Design the fixed contact at the hinge end of a 100 A outdoor fuse.

- Datum: middle of the post head's top; x towards the far post, z up.
- Root: lies on a copper terminal bar, top face at z = 4 mm, under two M8 screws at x = -7 and 13 mm.
- Moving contact: two round cams, 10 mm across, centred at x = 31.2, z = 68.3 mm, each covering 13 to 18 mm from the middle plane. They press towards +x.
- Behind it: a coil spring, 18 mm across, pushes back with about 68 N at the cams' height, and loses about 10 N per mm as it follows them. Its 7 mm guide pin has a 13 mm head on the cam side; its axis lies 10 degrees off horizontal.
- Total contact force 70 to 120 N; it must follow the cams for about 4 mm.
- Room: 54 mm between steel cheeks.
- Rain and frost; 3,000 a year.

This part must conduct and flex at once, so it is spring-temper phosphor bronze, laser-cut, bent once and silvered.

A strip of 42 x 1.2 mm has 50 mm², or 2 A/mm² at 100 A, and 2.6 A/mm² beside the guide pin's hole. It covers both cams with 3 mm to spare at each edge and clears the cheeks by 6 mm. The contact is about 64 mm up the blade, where the strip's own stiffness is about 3EI/L³ = 8 N/mm. That lets the leaf follow, but it adds to the coil spring only if the cams hold the leaf sprung back. A leaf bent to the 80 degrees at which it sits adds nothing: the force is 68 N, short of the 70 N needed, and gone after 68 / (8 + 10) = 3.8 mm. So the root is bent 2 degrees further, and the model shows the leaf free, with its blade at 82 degrees. The cams press it back by 2.2 mm, which adds 18 N: 86 N in all, gone after 4.8 mm. Twice the thickness would be eight times as stiff, and the force would be gone after about 1 mm.

In place, the blade stands at 80 degrees, square to the guide pin. Its 10.5 mm hole leaves the 7 mm pin room as the leaf tilts, but can't pass the 13 mm head. Two 8.5 mm holes take the root screws. The bend has a 2.5 mm inner radius, about twice the thickness.

The model, in FreeCAD:

```python
"""Hinge leaf, free, as it is made."""

from math import cos, radians, sin
import FreeCAD as App
import Part
from FreeCAD import Vector


def along(length, angle, left=0):
    """A point (x, z) of the side view: so far along a direction, and so far to the left of it."""
    a = radians(angle)
    return Vector(length * cos(a) - left * sin(a), 0, length * sin(a) + left * cos(a))


M8_HOLE = 8.5
HEAD_SCREWS = (-7, 13)
BAR_T = 4
CLAMP_R = 3
LEAF_W, LEAF_T, LEAF_R, GUIDE_HOLE = 42, 1.2, 2.5, 10.5  # strip CuSn6 in spring temper
HINGE_LEAF_FREE = 2  # the root is bent so much further than it sits
HINGE_FITTED = 19
FOLLOW = 5  # the leaf can follow the cams so far before it meets the guide pin's head
GUIDE_LENGTH = HINGE_FITTED + LEAF_T + FOLLOW
BRACKET_T = 3
FLOOR_HALF = 22
FLOOR_Z = BAR_T + LEAF_T
WALL_FOOT = Vector(52, 0, 24)
WALL_ANGLE = 80
HINGE_GUIDE = 40


def on_wall(up, inward):
    return WALL_FOOT + along(up, WALL_ANGLE, inward)


LEAF_IN = BRACKET_T + HINGE_FITTED + LEAF_T / 2
LEAF_KNEE = on_wall((FLOOR_Z - LEAF_T / 2 - on_wall(0, LEAF_IN).z) / sin(radians(WALL_ANGLE)), LEAF_IN)
FREE_ANGLE = WALL_ANGLE + HINGE_LEAF_FREE
HOLE_UP = (on_wall(HINGE_GUIDE, LEAF_IN) - LEAF_KNEE).Length  # from the knee to the guide pin's hole
HINGE_LEAF = [Vector(-FLOOR_HALF, 0, LEAF_KNEE.z), LEAF_KNEE, LEAF_KNEE + along(HOLE_UP + 11, FREE_ANGLE)]


def bent_strip(path, width, thickness, radius):
    """A conductor, bent to the left along its middle line, with its four corners rounded."""
    start, knee, end = path
    first = (knee - start).normalize()
    last = (end - knee).normalize()
    left_first = Vector(-first.z, 0, first.x)
    left_last = Vector(-last.z, 0, last.x)
    middle = (last - first).normalize()
    centre = knee + middle * ((radius + thickness / 2) / cos(first.getAngle(last) / 2))
    inner = [centre - d * radius for d in (left_first, middle, left_last)]
    outer = [centre - d * (radius + thickness) for d in (left_first, middle, left_last)]
    start_in, start_out = start + left_first * (thickness / 2), start - left_first * (thickness / 2)
    end_in, end_out = end + left_last * (thickness / 2), end - left_last * (thickness / 2)
    outline = [
        Part.LineSegment(start_out, outer[0]),
        Part.Arc(*outer),
        Part.LineSegment(outer[2], end_out),
        Part.LineSegment(end_out, end_in),
        Part.LineSegment(end_in, inner[2]),
        Part.Arc(inner[2], inner[1], inner[0]),
        Part.LineSegment(inner[0], start_in),
        Part.LineSegment(start_in, start_out),
    ]
    profile = Part.Face(Part.Wire([curve.toShape() for curve in outline]))
    profile.translate(Vector(0, -width / 2, 0))
    strip = profile.extrude(Vector(0, width, 0))
    tips = [point + Vector(0, side * width / 2, 0) for point in (start, end) for side in (-1, 1)]
    corners = [min(strip.Edges, key=lambda edge: (edge.CenterOfMass - tip).Length) for tip in tips]
    return strip.makeFillet(CLAMP_R, corners)


leaf = bent_strip(HINGE_LEAF, LEAF_W, LEAF_T, LEAF_R)
holes = [Part.makeCylinder(M8_HOLE / 2, LEAF_T, Vector(x, 0, FLOOR_Z), Vector(0, 0, -1)) for x in HEAD_SCREWS]
holes.append(Part.makeCylinder(GUIDE_HOLE / 2, 2 * FOLLOW,
                               LEAF_KNEE + along(HOLE_UP, FREE_ANGLE, BRACKET_T + GUIDE_LENGTH - LEAF_IN),
                               along(0, FREE_ANGLE, -1)))
for hole in holes:
    leaf = leaf.cut(hole)

result = leaf
Part.show(result)
```
